A globe's ball spins on this piece, which is held only at its lower end. Distances run up along it from the mouth of its socket.

- Socket: 8 mm bore, 12 mm deep, with a 118° conical floor and a 5.3 mm hole through it
- A nut, tapped M5 to 10.5 mm, seats at −17 mm and is tightened to 1 N m. The axle must be held from turning meanwhile, by nothing that shows later.
- Ball: 8.3 mm bores at 6 to 30 mm and 183 to 207 mm; hollow and closed to view between
- Above the ball, loose pieces reach 214.3 mm. A knob, tapped M5 to 11.5 mm, keeps them on and must leave 0.5 to 1.5 mm of play without adjustment.
- Load: 42 N sideways at 106.5 mm
- Dry rooms, no lubricant
- 10,000 a year

The side load bends the axle most at the socket's mouth: 42 N × 106.5 mm = 4.5 N m. On a 7.95 mm foot that is 91 MPa, a quarter of the yield of S355. I saw it from 8 mm bright rod, so the running surface needs no turning, then turn both ends, cross-drill it and zinc-plate it.

The foot ends in a 118° cone that matches the socket's floor, so the nut pulls it tight and central. The M5 tail reaches 8 mm into the nut. At the top the bar steps down to M5 at 215.3 mm. The knob stops on that shoulder, and the length alone leaves 1 mm of play. Each thread has a 2 mm relief at its shoulder, so the die can run out.

A 3 mm cross hole at about 164 mm takes a pin while the nut is tightened, and the ball hides it afterwards.

The part in CadQuery (millimetres):

```python
"""Axle. A rod with a shoulder and an M5 end for the nut and for the knob; the length between the shoulders gives the end play.

Its lower tip is at z = 0 and the socket's mouth at z = 25. BOSS_TOP (the mouth), DIAL_Z, SHOULDER, RING_SEAT and AXLE_FOOT
are heights from the ball's centre, which is 106.5 mm above the mouth.
"""

from math import radians, sqrt, tan
import cadquery as cq

BALL_R = 101.5
M5 = 5
DRILL_POINT = 118
AXLE_D, FOOT_D = 8, 7.95  # its foot stands in the socket, on a cone like the drill's point
SPIGOT_L, RELIEF_D, RELIEF_W, TIP_CHAMFER = 8.5, 3.8, 2, 0.6  # M5 for the knob
TOMMY_D, TOMMY_DROP = 3, 60  # cross hole that holds the axle while the nut is tightened
END_PLAY = 1
SPACER_D = 22
SPACER_H = 5
DIAL_D = 42
DIAL_T = 0.8
DIAL_SLOPE = 15
ARM_R_OUT = 127
SOCKET_H = 12
RECESS_H = 3.5
RING_GRIP = 8
BOSS_TOP = -BALL_R - SPACER_H
DIAL_Z = sqrt(BALL_R**2 - DIAL_D**2 / 4) + (DIAL_D - SPACER_D) / 2 * tan(radians(DIAL_SLOPE))  # underside of the dial's flat middle; the dial is a loose dish that stands on the ball on its rim
SHOULDER = round(DIAL_Z + DIAL_T + SPACER_H + END_PLAY, 1)
RING_SEAT = RECESS_H - ARM_R_OUT
AXLE_FOOT = RING_SEAT - RING_GRIP
POINT_SLOPE = 1 / tan(radians(DRILL_POINT / 2))
FOOT_Z = BOSS_TOP - AXLE_FOOT  # from the axle's tip to the socket's mouth
TAIL_L = FOOT_Z - SOCKET_H - (AXLE_D - M5) / 2 * POINT_SLOPE
AXLE_L = SHOULDER + SPIGOT_L - AXLE_FOOT

r, foot, end, relief = AXLE_D / 2, FOOT_D / 2, M5 / 2, RELIEF_D / 2
shoulder = AXLE_L - SPIGOT_L
section = [
    (0, 0), (end - TIP_CHAMFER, 0), (end, TIP_CHAMFER),
    (end, TAIL_L - RELIEF_W), (relief, TAIL_L - RELIEF_W), (relief, TAIL_L), (end, TAIL_L),
    (foot, TAIL_L + (foot - end) * POINT_SLOPE), (foot, FOOT_Z), (r, FOOT_Z + RELIEF_W),
    (r, shoulder - TIP_CHAMFER), (r - TIP_CHAMFER, shoulder), (relief, shoulder),
    (relief, shoulder + RELIEF_W), (end, shoulder + RELIEF_W),
    (end, AXLE_L - TIP_CHAMFER), (end - TIP_CHAMFER, AXLE_L), (0, AXLE_L),
]
axle = cq.Workplane("XZ").polyline(section).close().revolve(360, (0, 0, 0), (0, 1, 0))
tommy_hole = (
    cq.Workplane("XZ", origin=(0, 0, AXLE_L - TOMMY_DROP))
    .circle(TOMMY_D / 2)
    .extrude(AXLE_D, both=True)
)

result = axle.cut(tommy_hole)
```
